- Upright of the frame that carries a curved screen and five projectors inside a moving dome.
- Stands on a floor shoe, 140 × 90 × 8 mm, in aluminium 6061. A ring of the same alloy, 50 mm wide and 100 mm high, rests on top; its underside is 2,087 mm above the shoe.
- Both are centred on a radius of 2,300 mm from the dome's axis.
- The back of the screen is at 2,275 mm radius. Cables and shell need the space beyond 2,330 mm.
- On most posts, 50 mm square rails that hold the foot of the screen meet the sides, centred 337 mm above the shoe.
- The frame with its load weighs about 260 kg. With the dome tilted 20° and accelerating at 4 m/s², one post takes about 0.27 kN sideways at its top and 0.5 kN downward.
- It must not reflect light.
- 14 a year.

The space between screen and cables allows a post 50 mm deep, so a stock 50 × 50 × 3 mm tube fits, with its inner face at the back of the screen. Its width also matches the ring above and the rails.

As a lone cantilever it would see 270 N × 2,087 mm = 563 N m at the foot, about 70 MPa. The ring and the screen share that in practice. A 40 mm tube of the same wall would reach about 120 MPa, too much beside a weld, where 6061-T6 loses much of its strength.

Aluminium keeps weight low this high in the dome and welds directly to shoe and ring. The piece is sawn square at both ends to 2,087 mm. It has no holes, and it is painted once the frame is welded.

CAD program (build123d, mm):

```python
"""Frame post."""

from math import radians, tan
from typing import NamedTuple
from build123d import *

class Tube(NamedTuple):
    """A stock hollow section; a round one has no height."""

    w: float
    h: float | None
    wall: float


class Cut(NamedTuple):
    """A sawn length along X; each end has a mitre (in plan) and a bevel (in elevation)."""

    tube: Tube
    length: float
    start: tuple = (0, 0)
    end: tuple = (0, 0)


HEAD_Z = 1570
YOKE_H = 100
PAD_T = 25
CROWN_TUBE = Tube(100, 180, 5)
RADIAL_TUBE = Tube(60, 100, 4)
GIRDER_Z = HEAD_Z + YOKE_H + PAD_T
FRAME_Z = GIRDER_Z + CROWN_TUBE.h
DECK_Z, DECK_T = FRAME_Z + RADIAL_TUBE.h, 5
FLOOR_Z = DECK_Z + DECK_T
FRAME_TUBE = Tube(50, 50, 3)
HOOP_TUBE = Tube(50, 100, 3)
SHOE_T = 8
HOOP_Z = 4125
FRAME_POST = Cut(FRAME_TUBE, HOOP_Z - HOOP_TUBE.h / 2 - FLOOR_Z - SHOE_T)


def tube_section(tube, plane):
    with BuildSketch(plane) as section:
        if tube.h is None:
            Circle(tube.w / 2)
            Circle(tube.w / 2 - tube.wall, mode=Mode.SUBTRACT)
        else:
            RectangleRounded(tube.w, tube.h, 2 * tube.wall)
            RectangleRounded(tube.w - 2 * tube.wall, tube.h - 2 * tube.wall, tube.wall, mode=Mode.SUBTRACT)
    return section.sketch


cut = FRAME_POST

with BuildPart() as bar:
    extrude(tube_section(cut.tube, Plane.YZ.offset(-cut.tube.w)), cut.length + 2 * cut.tube.w)
    for x, (mitre, bevel), keep in ((0, cut.start, Keep.TOP), (cut.length, cut.end, Keep.BOTTOM)):
        split(bisect_by=Plane((x, 0, 0), z_dir=(1, -tan(radians(mitre)), -tan(radians(bevel)))), keep=keep)

result = bar.part
```
